Design the conductor that feeds phase U of a servo motor, from one supply wire to four coils in parallel.

It lies in a plastic ring behind the winding, in a groove 1 mm wide and 2.4 mm deep at radius 46.5 mm from the motor axis. Heights count from the groove's floor. The supply wire, 1.25 mm thick, arrives at 39°. The coil ends, 0.5 mm thick, arrive at 3.5°, 93.5°, 183.5° and 273.5°. All five come radially from inside, 3.2 mm up, and are soldered. Wires of the other phases cross the groove at that height elsewhere, at up to 230 V to this one.

The supply carries 6.4 A rated and 13 A for short peaks, shared equally by the coils. The whole is potted to a height of 5 mm, but only to 3 mm from 7° to 23°, where the motor's supply leads pass in a channel over the resin. It runs at up to 127 °C. 10,000 a year are needed.

The stretch from the supply at 39° to the coil at 93.5° is the busiest, as it feeds three of the four coils: 4.8 A rated and 9.8 A at peak. A copper strip of 0.8 × 1.8 mm has 1.44 mm², so it carries 3.3 and 6.8 A/mm². That is modest for copper in resin, so one section serves all round.

Standing on edge, the strip fits the 1 mm groove. Its top at 1.8 mm stays some 0.8 mm below the thickest crossing wire.

Five tabs, each 2.4 mm wide, rise to 4 mm at the wires' angles. The wires meet them 0.8 mm below their tips, and the resin covers them by 1 mm. No tab stands in the leads' channel, where the resin still covers the strip by 1.2 mm.

The arc runs only from the first coil to the last, 276° with its ends. Strip and tabs are blanked flat in one piece and rolled to radius, so the only joints are the five soldered wires.

The model, in FreeCAD:

```python
"""Link U."""

import FreeCAD as App
import Part
from FreeCAD import Vector
from math import cos, degrees, radians, sin

TEETH = 12
TOOTH_PITCH = 360 / TEETH
LINK_T, LINK_H, TAB_W, TAB_H, TAB_OFFSET = 0.8, 1.8, 2.4, 2.2, 3.5
LINK_R = {"N": 44, "U": 46.5, "V": 49, "W": 51.5}
HEADER_TURN = 1.5 * TOOTH_PITCH
LEAD_TAB = {"U": HEADER_TURN - 6, "V": HEADER_TURN, "W": HEADER_TURN + 6}


def polar(r, angle, z=0):
    return Vector(r * cos(radians(angle)), r * sin(radians(angle)), z)


def sector(inner, outer, start, end, height, z=0):
    centre, up = Vector(0, 0, z), Vector(0, 0, 1)
    wire = Part.Wire([
        Part.makeCircle(outer, centre, up, start, end),
        Part.makeLine(polar(outer, end, z), polar(inner, end, z)),
        Part.makeCircle(inner, centre, up, start, end),
        Part.makeLine(polar(inner, start, z), polar(outer, start, z)),
    ])
    return Part.Face(wire).extrude(Vector(0, 0, height))


def link_tabs(name):
    """Angles of a link's tabs: one for each coil end, and on a phase link one for its supply wire."""
    if name == "N":
        return [k * TOOTH_PITCH - TAB_OFFSET for k in range(TEETH)]
    return sorted([LEAD_TAB[name], *(k * TOOTH_PITCH + TAB_OFFSET for k in range("UVW".index(name), TEETH, 3))])


name = "U"

r, tabs = LINK_R[name], link_tabs(name)
tab = degrees(TAB_W / r)

# Full-height band, cut down to LINK_H everywhere but at the tabs
band = sector(r - LINK_T / 2, r + LINK_T / 2, tabs[0] - tab, tabs[-1] + tab, LINK_H + TAB_H)
starts = [tabs[0] - 2 * tab] + [angle + tab / 2 for angle in tabs]
ends = [angle - tab / 2 for angle in tabs] + [tabs[-1] + 2 * tab]
gaps = [sector(r - LINK_T, r + LINK_T, start, end, TAB_H + 1, LINK_H) for start, end in zip(starts, ends)]

result = band.cut(gaps)
Part.show(result)
```
